A gas spring that balances a robot's lower arm pushes with 32 kN, and a pin joins each of its two eyes to an iron fork. Measured from the fork's outer face, the 40 mm bore runs through an ear of 50 mm, a gap of 70 mm for the eye, and on into the second ear, ending at 145 mm. The eye's self-aligning bearing has its grease entry in the middle of the gap, at 85 mm. The pin must not turn as the eye swings, must take grease from a plugged hole in the cover on the outer face, and must come out again from that side for repair. The yearly need is 800.

If the whole 32 kN stood in the middle of the 70 mm gap, the pin would bend with 560 N m, which is 90 MPa on 40 mm and about three times that at the edge of the grease hole. Strength is therefore easy, and wear decides: I use 16MnCr5, turned, case-hardened and ground centreless to 39.94 mm, so it slides into the bores by hand.

At 145 mm long the pin fills the bore and rests on 25 mm of the inner ear. There 16 kN presses with 16 MPa.

Everything else is in the outer end. An M10 thread takes a puller, as the bore is blind. The same hole goes on as an 8.5 mm grease way, and a 4 mm cross hole at 85 mm leads out to the eye. A 6 mm dowel hole, 13 mm off centre, takes the dowel that keeps the pin from turning. The threaded end is left soft.

The model, in build123d:

```python
"""Pivot pin."""

from collections import namedtuple
from build123d import *

X, Y, Z = Vector(1, 0, 0), Vector(0, 1, 0), Vector(0, 0, 1)
PITCH = {3: 0.5, 4: 0.7, 5: 0.8, 6: 1, 8: 1.25, 10: 1.5, 12: 1.75, 16: 2}
PLAY = 0.06
GAS_Y, GAS_PIVOT, GAS_PIN = -115, (-201, 464), (120, -222)
PIN_D = 40
PIN_L = 145
FORK_Y = -200


def facing(out, at=(0, 0, 0), turned=0):
    """The plane through a point that looks along out, turned about it."""
    plane = Plane(at, Y if abs(out.X) > 0.8 else X, out)
    return Plane(plane.location * Rot(0, 0, turned))


def on(plane, points):
    return [plane.from_local_coords(p) for p in points]


def outline(corners, plane=Plane.XY):
    """A closed sketch through corners (x, y) or (x, y, radius)."""
    with BuildSketch(plane) as sketch:
        Polygon(*[c[:2] for c in corners], align=None)
        for c in corners:
            if len(c) > 2:
                fillet(sketch.vertices().sort_by_distance((*c[:2], 0))[0], c[2])
    return sketch.sketch


def turn(profile, plane=Plane.XY, mode=Mode.ADD):
    """Revolves a profile of (radius, height) about the plane's normal."""
    revolve(outline(profile, Plane(plane.origin, plane.x_dir, -plane.y_dir)), Axis(plane.origin, plane.z_dir), mode=mode)


def rod(d, start, end, plane=Plane.XY, mode=Mode.ADD):
    turn([(0, start), (d / 2, start), (d / 2, end), (0, end)], plane, mode)


Seat = namedtuple("Seat", "plane d depth lead", defaults=[1])
Holes = namedtuple("Holes", "out points d depth kind", defaults=["plain"])


def drill_size(holes):
    if holes.kind in ("tapped", "threaded"):
        return round(holes.d - PITCH[holes.d] + 0.01, 1)
    return holes.d - 0.2 if holes.kind in ("reamed", "fitted") else holes.d


def drill_depth(holes):
    """How deep the full diameter of the drill goes under a blind thread or a reamed hole."""
    return holes.depth + (3 * PITCH[holes.d] if holes.kind == "tapped" else 0.5)


def machine(*features):
    for f in features:
        with BuildPart(mode=Mode.PRIVATE) as cutter:
            r = f.d / 2
            if isinstance(f, Seat):
                turn([(0, 0), *([(r + f.lead, 0)] if f.lead else []), (r, -f.lead), (r, -f.depth), (0, -f.depth)])
            elif f.kind in ("tapped", "reamed"):
                core, deep = drill_size(f) / 2, drill_depth(f)
                above = 1 if f.kind == "reamed" else 0
                turn([(0, above), (r, above), (r, -f.depth), (core, -f.depth), (core, -deep), (0, -deep - 0.6 * core)])
            elif f.kind == "drilled":
                turn([(0, 0), (r, 0), (r, -f.depth), (0, -f.depth - 0.6 * r)])
            else:
                rod(f.d, -f.depth, 0)
        with Locations(*([f.plane] if isinstance(f, Seat) else [facing(f.out, p) for p in f.points])):
            add(cutter.part, mode=Mode.SUBTRACT)


PIVOT_FACE = facing(-Y, (GAS_PIVOT[0], FORK_Y, GAS_PIVOT[1]))
PIN_FACE = facing(-Y, (GAS_PIN[0], FORK_Y, GAS_PIN[1]))
PULLER_THREAD = Holes(Z, [Vector()], 10, 20, "tapped")
GREASE_WAYS = [Holes(Z, [Vector()], 8.5, GAS_Y - FORK_Y + 4, "drilled"), Holes(Y, [Vector(0, PIN_D / 2, FORK_Y - GAS_Y)], 4, PIN_D / 2 - 2)]
PIN_DOWEL, KEEPER_DOWEL, CAP_DOWEL = (Holes(face.z_dir, on(face, [(13, 0)]), 6, 10, "reamed") for face in (Plane.XY, PIVOT_FACE, PIN_FACE))
Round = namedtuple("Round", "outside inside")


def bush(d, bore, length, edge=0.5):
    r, b = d / 2, bore / 2
    return Round([(r - edge, 0), (r, edge), (r, length - edge), (r - edge, length)], [(b + edge, 0), (b, edge), (b, length - edge), (b + edge, length)] if bore else [(0, 0), (0, length)])


PIVOT_PIN = bush(PIN_D - PLAY, 0, PIN_L, 1)


def turned(shape, *holes, plane=Plane.XY):
    with BuildPart() as piece:
        turn(shape.outside + shape.inside[::-1], plane)
        machine(*holes)
    return piece.part


result = turned(PIVOT_PIN, PULLER_THREAD, *GREASE_WAYS, PIN_DOWEL, plane=Plane.XY.offset(-PIN_L))
```
